Two of these per battery, 1,000,000 a year, pass the current of a toy drone's pack to a sprung finger each time the pack is slid home. The terminal stands upright on a 0.8 mm circuit board, soldered in a 1.3 mm round hole; the finger's 1.4 mm wide tip meets it about 1.85 mm above the board with up to 3.5 N, and a fixed rib within 0.12 mm behind backs it. It carries 3.4 A steadily and 8 A at peaks in dry air, must keep a clean contact face through many swaps, and has an opening 4.8 mm wide and 6 mm high above the board to show through.

A flat blank is enough, because the board holds its foot and the rib holds its back. I stamp it from 0.5 mm brass in one stroke, with no bend, then tumble it and plate it with nickel so that the contact face stays clean.

The plate is 4.6 wide and 5.6 high, which fills most of the opening and leaves the 1.4 mm finger tip room to land off centre. Its corners are rounded to 0.4 mm.

The tail is 1.1 mm wide. Its diagonal with the 0.5 mm thickness is 1.21 mm, so it enters the 1.3 mm hole. It is 1.6 mm long and stands 0.8 mm out below the board for the solder. At the 8 A peak the tail's 0.55 mm² carries 14.5 A/mm², over a very short length between plate and solder. The plate's lower edge rests on the board on both sides of the tail and sets the height.

The model, in CadQuery:

```python
"""Pack terminal. The plate that a contact presses on; its tail goes through the circuit board.
It is drawn lying flat: y runs up from the board's top face, z through the plate's thickness"""

import cadquery as cq

TERMINAL_W = 4.6
TERMINAL_T = 0.5
BOARD_T = 0.8
TERMINAL_H, TERMINAL_CORNER, TERMINAL_TAIL = 5.6, 0.4, (1.1, BOARD_T + 0.8)

tail = (
    cq.Workplane("XY")
    .box(*TERMINAL_TAIL, TERMINAL_T, centered=(True, False, False))
    .translate((0, -TERMINAL_TAIL[1], 0))
)

terminal = (
    cq.Workplane("XY")
    .box(TERMINAL_W, TERMINAL_H, TERMINAL_T, centered=(True, False, False))
    .edges("|Z")
    .fillet(TERMINAL_CORNER)
    .union(tail)
)

result = terminal
```
